A small plastic outlet is screwed to the side of a motor's cast cover, over a slot through which five thin leads pass. The joint has to keep out oil mist to IP65, and the slot's edge must not chafe the leads. 60,000 a year.

Datum: the slot's centre, u across and v back. The slot is 10 x 7 with 2 mm corners, through a wall about 2.8 thick; at its -u end the wall thickens into a corner of the cover, and the slot is 7 deep there. The outlet's base is 25.5 x 17, centred at (-1.3, -1.8). It stands on three feet, 4.2 across and 1.3 high, round its screws at (8.85, -7.7), (8.85, 4.1) and (-11.45, 4.1). The leads end in a plug of 7.5 x 4.3 that has to pass through the finished opening.

I combine the gasket with a lining for the slot, as one piece of moulded NBR. A flat die-cut gasket would seal, but leave the leads on the cast edge.

The plate is 25.5 x 17 and 1.7 thick; the outlet's feet let it close to 1.3, a squeeze of 24%. It covers the whole base. Three corners are cut away round the feet at a radius of 2.2, which puts the screws outside the seal.

A collar with a 0.8 wall goes down into the slot. It is 3 mm long, a little more than the wall, so it covers the inner edge too, except at the -u end. There the slot is 7 deep, and up to 4 mm of metal stays bare beyond the collar. Its edge stands only about 0.1 outside the line of the opening, where a lead can reach it, so the cover's drawing must have that edge rounded to 0.3 before the parts are made. The collar leaves an opening of 8.4 x 5.4, and the plug passes with about 1 mm to spare each way. The collar also holds the grommet in place while the outlet is screwed on.

The part in CadQuery (millimetres):

```python
"""Encoder grommet. Gasket of the encoder outlet; its collar lines the slot in the cover.

Drawn at its place in the motor: x runs along u and y along v, with the slot's centre at (-10, 106.8).
z = 0 is the face that lies on the cover, and the collar points to -z.
"""

import math
import cadquery as cq

BOARD_T = 1.6
DISC_T = 1
DISC_Z = 100.5
SENSOR, MASK_T, MASK_GAP = (5, 5, 0.9), 0.6, 0.2
ENCODER_BOARD_Z = DISC_Z + DISC_T + MASK_GAP + MASK_T + SENSOR[2]
SOCKET_AT = (18, -10)
COVER_WALL = 3
LEAD_SLOT = (10, 7)
OUTLET_GAP = 1.3
GROMMET_SQUEEZE = 0.4
SIGNAL_W = 20.5
SIGNAL_L = 17
SIGNAL_Y = -13.8
SIGNAL_Z = 96.5
EAR_W = 5
SIGNAL_GASKET_T = OUTLET_GAP + GROMMET_SQUEEZE
SIGNAL_SCREW_IN = 2.6
SIGNAL_EDGES = (SIGNAL_Y - SIGNAL_W / 2, SIGNAL_Y + SIGNAL_W / 2 + EAR_W)
SIGNAL_SCREWS = [
    (SIGNAL_EDGES[1] - SIGNAL_SCREW_IN, SIGNAL_Z + SIGNAL_SCREW_IN),
    (SIGNAL_EDGES[1] - SIGNAL_SCREW_IN, SIGNAL_Z + SIGNAL_L - SIGNAL_SCREW_IN),
    (SIGNAL_EDGES[0] + SIGNAL_SCREW_IN, SIGNAL_Z + SIGNAL_L - SIGNAL_SCREW_IN),
]
LEAD_Z = ENCODER_BOARD_Z + BOARD_T + 2


def corner_squares(screws, middle, radius, height):
    """A square in each screw's corner, rounded about the screw."""
    centres = [
        (y + math.copysign(6 - radius, y - middle[0]), z + math.copysign(6 - radius, z - middle[1]))
        for y, z in screws
    ]
    return cq.Workplane("XY").pushPoints(centres).rect(12, 12).extrude(height).edges("|Z").fillet(radius)


SIGNAL_MID = (SIGNAL_Y, SIGNAL_Z + SIGNAL_L / 2)
SIGNAL_FOOT_R = 2.1
COLLAR_T = 0.8

plate = (
    cq.Workplane("XY")
    .center(sum(SIGNAL_EDGES) / 2, SIGNAL_MID[1])
    .rect(SIGNAL_W + EAR_W, SIGNAL_L)
    .extrude(SIGNAL_GASKET_T)
    .edges("|Z")
    .fillet(2)
    .cut(corner_squares(SIGNAL_SCREWS, SIGNAL_MID, SIGNAL_FOOT_R + 0.1, SIGNAL_GASKET_T))
)

collar = (
    cq.Workplane("XY")
    .center(SOCKET_AT[1], LEAD_Z)
    .rect(*LEAD_SLOT)
    .extrude(-COVER_WALL)
    .edges("|Z")
    .fillet(2)
)

opening = (
    cq.Workplane("XY")
    .center(SOCKET_AT[1], LEAD_Z)
    .box(*(size - 2 * COLLAR_T for size in LEAD_SLOT), 2 * COVER_WALL)
    .edges("|Z")
    .fillet(2 - COLLAR_T)
)

result = plate.union(collar).cut(opening)
```
